A robot's hollow tool shaft slides up and down through its arm. A collar near its top end must stop it from dropping out. Datum: the shaft's top end.

- Shaft: 20 mm h7, hardened. A round groove, centred 2.5 mm below the end, takes a snap ring of 2 mm wire. The ring stands out to 22 mm across and has a 3 mm gap.
- The collar's underside must lie 12 mm below the end, where it presses on a 34 mm buffer ring.
- Worst blow: a runaway downward, about 10 kN upward on the collar.
- The snap ring must not be able to spring out.
- The collar travels inside a plastic tube of 41 mm bore.
- It is fitted and removed with hand tools, with the shaft in the robot.
- It is in plain view, indoors.

Clamping alone can't hold this blow. One M4 screw at 3 kN grips with at best 2π × 3 × 0.12 = 2.3 kN, against 10 kN. So the collar bears on the snap ring, and the screw only keeps it in place.

A counterbore in the upper face, 22.2 mm across and 3.5 mm deep, fits over the ring with 0.1 mm all round. The ring can't open out of its groove while the collar is up. To fit it, the slack collar is pushed down past the groove, the ring is sprung on, and the collar is drawn up over it.

Spread over the ring's projected area of about 63 mm², the blow is 160 MPa, so the collar is C45 steel. It is turned to 38 mm, which leaves 1.5 mm in the tube, and is 12 mm high, flush with the shaft's end. One 1.5 mm slit and a sunk tangential screw clamp it, with nothing standing proud. Chrome plating keeps it clean.

The model, in FreeCAD:

```python
"""Upper collar, drawn upside down: z = 0 is its upper face, flush with the shaft's top end, and z counts downward from there."""

import FreeCAD as App
import Part
from FreeCAD import Vector

LEFT = Vector(0, 1, 0)
CLEAR = {2.5: 2.9, 3: 3.4, 4: 4.5, 5: 5.5, 6: 6.6, 8: 9}
LEAD_IN = 0.5
QUILL_D = 20
COLLAR_D = 38
UPPER_COLLAR_H = 12
COLLAR_SLIT = 1.5
COLLAR_SCREW_X = 13.2
RING_ROOM = (22.2, 3.5)


def section(*points):
    """Half a section through an upright axis, from (radius, height) points."""
    corners = [Vector(r, 0, z) for r, z in points]
    return Part.Face(Part.makePolygon(corners + corners[:1]))


def collar_profile(height, room=None):
    """With room, a counterbore for the wire ring."""
    r, bore, c = COLLAR_D / 2, QUILL_D / 2, LEAD_IN
    mouth = [(bore, room[1]), (room[0] / 2, room[1]), (room[0] / 2, 0)] if room else [(bore, c), (bore + c, 0)]
    return [(r - c, 0), (r, c), (r, height - c), (r - c, height), (bore + c, height), (bore, height - c), *mouth]


def collar_holes(height):
    """Seat, clearance and thread of the tangential screw."""
    seat = 5.5
    return [
        Part.makeCylinder(7.5 / 2, COLLAR_D / 2 - seat, Vector(COLLAR_SCREW_X, COLLAR_D / 2, height / 2), -LEFT),
        Part.makeCylinder(CLEAR[4] / 2, seat - 0.5, Vector(COLLAR_SCREW_X, seat, height / 2), -LEFT),
        Part.makeCylinder(4 / 2, 15 + 1, Vector(COLLAR_SCREW_X, 0, height / 2), -LEFT),
    ]


def collar(height, room=None):
    body = section(*collar_profile(height, room)).revolve(Vector(0, 0, 0), Vector(0, 0, 1), 360)
    slit = Part.makeBox(COLLAR_D, COLLAR_SLIT, 3 * height, Vector(0, -COLLAR_SLIT / 2, -3 * height / 2))
    body = body.cut(slit)
    for hole in collar_holes(height):
        body = body.cut(hole)
    return body.removeSplitter()


upper = collar(UPPER_COLLAR_H, RING_ROOM)

result = upper
Part.show(result)
```
